This block hangs a drone's landing leg under a boom. Datum: middle of its top face, x outward along the boom.

- Above: clamps pulled down by four M3 screws at (±27.5, ±16), which reach 8 mm in.
- At the sides: two upright plates, inner faces 40 mm apart. On each, M3 screws at x = ±14, 6 mm down, reach 7 mm in; 4 mm m6 dowels at x = ±21.5, 7 mm down, also reach 7 mm in.
- The dowels are held by this block alone and must take the leg's moment; the screws only clamp.
- A hard landing brings 37 N m in the plane of the plates, with 107 N up and 54 N outward.
- A 6 mm cross post lies at x = −18, its axis 16 mm down.
- Outdoors, damp. Light. 80 a year.

The moment decides the block. Each side plate brings 18.5 N m to two dowels 43 mm apart, so with its share of the lift a dowel pushes with about 460 N. Over 7 mm of a 4 mm pin that is 16 MPa on average. But the push comes in the middle of a 3 mm plate, 1.5 mm outside the block, so at the mouth of the seat it peaks at 460 × (6 × 1.5 + 4 × 7) / (4 × 7²), about 87 MPa. That is still under a third of the 276 MPa at which 6061-T6 yields. The dowel seats are reamed 3.98 mm, since only a press fit keeps the pins in.

I make it 66 × 40 × 12 mm. The length puts metal round the outer clamp screws, and the 12 mm height leaves 1 mm over the cross post. The middle carries little, so a 50 × 16 mm window goes right through. It leaves side walls 12 mm thick, more than screws and dowels need, and the cross holes break into it, so a dowel can be driven out.

It is milled from bar: profile and window first, then tapped and reamed from the sides, and anodised with the dowel seats plugged, as the coat would narrow them by 0.01 mm or more.

CAD program (CadQuery, mm):

```python
"""Hanger block."""

import cadquery as cq

CORNER = 5.5  # inside corners of deep milled walls
DOWEL_GRIP = 0.02  # the P7 seat of an m6 dowel is reamed so much under size
CLAMP_W = 40
CLAMP_SCREW = 16
HANGER_L = 66
HANGER_CLAMP = 27.5
HANGER_H, HANGER_WINDOW, HANGER_TAP = 12, (50, 16), 14
HANGER_PIN, HANGER_PIN_AT = (4, 10), (21.5, 7)  # ISO 2338 dowels take the leg's moment: size; x, and depth under the top face
HANGER_PIN_SEAT = HANGER_PIN[0] - DOWEL_GRIP
LEG_GAP = CLAMP_W  # between the side plates


def four(x, y):
    return [(x, y), (-x, y), (-x, -y), (x, -y)]


def block(length, width, radius):
    return (
        cq.Workplane("XY", origin=(0, 0, -HANGER_H))
        .box(length, width, HANGER_H, centered=(True, True, False))
        .edges("|Z")
        .fillet(radius)
    )


side = cq.Workplane("XZ", origin=(0, -LEG_GAP / 2, 0))

result = (
    block(HANGER_L, LEG_GAP, 1)
    .cut(block(*HANGER_WINDOW, CORNER))
    .copyWorkplane(cq.Workplane("XY"))
    .pushPoints(four(HANGER_CLAMP, CLAMP_SCREW))
    .hole(3)
    .copyWorkplane(side)
    .pushPoints([(x, -HANGER_H / 2) for x in (-HANGER_TAP, HANGER_TAP)])
    .hole(3)
    .copyWorkplane(side)
    .pushPoints([(x, -HANGER_PIN_AT[1]) for x in (-HANGER_PIN_AT[0], HANGER_PIN_AT[0])])
    .hole(HANGER_PIN_SEAT)
)
```
